Inside a strain wave gear's thin steel cup, something must spread the screw heads' force over the boss and centre the cup on the output flange. Heights are from the cup's inner floor, positive toward the flange.

- Cup: boss 3 mm thick, 40 mm across, bore 20 mm; outside the boss the floor is thin and flexes constantly.
- Flange: bore 20 mm, from 3 to 8 mm, then a 10 mm hole open to the load side.
- Eight M6 screws on 30 mm, from 22.5°, heads 10 mm across and 6 mm high, pulling 10.6 kN each.
- Six 3 mm pins on 26 mm, each midway between two screws, are driven from the flange side and must stop at height 0.
- Other screw heads turn past 9.5 mm below the floor.
- Grease must not escape through the centre.

The shop needs 600 a year.

One turned piece of C45 does all four jobs. A disc of 40 × 2 mm backs the boss to within 0.5 mm of its rim. With 6 mm heads on it, 1.5 mm stays free to the screws that turn below.

The spigot is 19.99 mm across and 7 mm long: 3 mm through the boss and 4 mm into the flange, which puts both on one axis and stops 1 mm short of the bore's floor. I leave it solid, so it also closes the way out for the grease.

The disc has eight 6.6 mm screw holes but none for the pins, so the pins stop on its face. At the rim on the cup's side a 0.5 mm radius keeps a sharp edge away from the flexing floor.

It is turned from bar and then drilled.

CAD program (build123d, mm):

```python
"""Clamp ring. z = 0 is the face under the screw heads; the cup's inner floor is at z = 2, and z rises toward the flange."""

from math import cos, radians, sin
from build123d import *

EDGE = 0.3  # broken edges
LEAD = 0.5  # lead-in chamfers
CLOSE_FIT = 0.01  # off the spigot's diameter, as it stands in the H6 bores of cup and flange
CLEAR = {3: 3.4, 5: 5.5, 6: 6.6}
BOSS_D = 40
CLAMP_H, CLAMP_SPIGOT_H = 2, 7
CLAMP_RIM = 0.5
OUTPUT_BORE = 20
CUP_PCD, CUP_SCREWS = 30, 8


def polar(d, angle):
    return d / 2 * cos(radians(angle)), d / 2 * sin(radians(angle))


def spaced(count, start=0):
    return [start + 360 * k / count for k in range(count)]


def on_circle(d, angles):
    return [polar(d, angle) for angle in angles]


CUP_HOLES = on_circle(CUP_PCD, spaced(CUP_SCREWS, 180 / CUP_SCREWS))


def half_section(corners):
    """A half section about Z from corners (diameter, z, break): a positive break is a chamfer, a negative one a radius."""
    with BuildSketch(Plane.XZ) as section:
        with BuildLine():
            Polyline([(d / 2, z) for d, z, *_ in corners], close=True)
        make_face()
        for d, z, size in sorted((corner for corner in corners if len(corner) == 3), key=lambda corner: abs(corner[2])):
            vertex = section.vertices().sort_by_distance((d / 2, z))[0]
            chamfer(vertex, size) if size > 0 else fillet(vertex, -size)
    return section.sketch


def face_at(z, up=True):
    return Location((0, 0, z), (0 if up else 180, 0, 0))


CLAMP_SECTION = [
    (0, 0), (BOSS_D, 0, EDGE), (BOSS_D, CLAMP_H, -CLAMP_RIM), (OUTPUT_BORE - CLOSE_FIT, CLAMP_H),
    (OUTPUT_BORE - CLOSE_FIT, CLAMP_H + CLAMP_SPIGOT_H, LEAD), (0, CLAMP_H + CLAMP_SPIGOT_H)]

with BuildPart() as ring:
    revolve(half_section(CLAMP_SECTION), Axis.Z)
    with Locations(face_at(CLAMP_H)), Locations(CUP_HOLES):
        Hole(CLEAR[6] / 2)

result = ring.part
```
